An 84 kg indoor robot drives on two wheels, each on its own short axle. We need the part that holds one axle's bearings and carries them on the robot's 20 mm thick side plate.

Distances run outward from the plate's outer face:
- The plate has a 40 mm bore on the axle's line. The gearbox's pilot fills 3 mm of it from the far side. Around it are four M6 threads on a 76 mm circle; other screw heads are sunk below the face.
- A 30 mm shaft coupling turns on the same line, up to 43 mm.
- Two 6004 bearings (20 × 42 × 12), with 20 mm spacers between them, sit from 47 to 91 mm.
- A 3 mm retaining ring, 60 mm outside, closes them with four M3 screws on a 50 mm circle.
- The wheel's middle plane is at 115 mm.

The worst wheel load is half the robot's weight, 410 N. Floors are wet at times. Twenty a year.

Gearbox, coupling and bearings must share one line, so the part is round and turned from aluminium 6061-T6, with both bearing seats cut in one chucking.

A 39.96 mm pilot, 4 mm long, centres it in the plate's bore. The 90 × 8 mm flange takes four M6 screws in 6.6 mm holes.

The bore is 36 mm up to the bearings, which leaves 3 mm round the coupling and a 3 mm shoulder for the first outer ring. The seat is 41.98 mm, a 0.02 mm press, and 44 mm long for two bearings and the spacer.

The barrel is 58 mm outside. That leaves an 8 mm wall, and the M3 threads run in its middle with about 2.5 mm on each side. Strength doesn't decide it: 410 N × 107 mm = 44 N m at the flange gives under 3 MPa.

The model, in FreeCAD:

```python
"""Axle housing."""

import math
import FreeCAD as App
import Part
from FreeCAD import Vector

GEAR_X = 150
ROCKER_T = 20
GEAR_PILOT = 40
HOUSING_CIRCLE = 76
CAP_CIRCLE = 50
B6004 = (20, 42, 12)
SEAT_FIT = 0.02
COUPLING_X = 155
COUPLING_L = 24
SPIDER_L = 10
BEARING_GAP = 20
HOUSING_X, AXLE_X = GEAR_X + ROCKER_T, COUPLING_X + COUPLING_L + SPIDER_L
BEARING_X = AXLE_X + COUPLING_L + 4
HOUSING_END = BEARING_X + 2 * B6004[2] + BEARING_GAP
PITCH = {3: 0.5, 4: 0.7, 5: 0.8, 6: 1, 8: 1.25, 10: 1.5}
CLEAR = {3: 3.4, 4: 4.5, 5: 5.5, 6: 6.6, 8: 9}


def circle_of(count, d, z, start=0):
    turns = [math.radians(start + 360 * k / count) for k in range(count)]
    return [Vector(d / 2 * math.cos(a), d / 2 * math.sin(a), z) for a in turns]


def drill(shape, places, d, depth):
    return shape.cut([Part.makeCylinder(d / 2, depth, p, Vector(0, 0, -1)) for p in places])


def tap(shape, places, d, depth, blind=False):
    shape = drill(shape, places, d, depth)
    if blind:
        shape = drill(shape, places, round(d - PITCH[d], 1), depth + 2 * PITCH[d])
    return shape


def steps(sizes, start=0):
    """Corners (radius, z) of diameters and lengths that follow one another."""
    corners = []
    for d, length in sizes:
        corners += [Vector(d / 2, 0, start), Vector(d / 2, 0, start + length)]
        start += length
    return corners


def section(outside, inside, lead_in=0.5, start=0):
    """Half section of a round piece from (diameter, length) steps; every edge that stands out has a lead-in."""
    corners = steps(outside, start) + steps(inside, start)[::-1]
    points = []
    for before, here, after in zip(corners[-1:] + corners, corners, corners[1:] + corners[:1]):
        come, go = here - before, after - here
        sharp = come.cross(go).y < 0 and min(come.Length, go.Length) > 1.4 * lead_in
        if sharp:
            come.normalize()
            go.normalize()
            points += [here - come * lead_in, here + go * lead_in]
        else:
            points.append(here)
    return Part.Face(Part.makePolygon(points + points[:1]))


length, inner = HOUSING_END - HOUSING_X, BEARING_X - HOUSING_X
profile = section([(GEAR_PILOT - 0.04, 4), (90, 8), (58, length - 8)], [(36, inner + 4), (B6004[1] - SEAT_FIT, length - inner)], start=-4)
part = profile.revolve(Vector(0, 0, 0), Vector(0, 0, 1), 360)
part = drill(part, circle_of(4, HOUSING_CIRCLE, 8), CLEAR[6], 8)
part = tap(part, circle_of(4, CAP_CIRCLE, length, 45), 3, 7, blind=True)

result = part
Part.show(result)
```
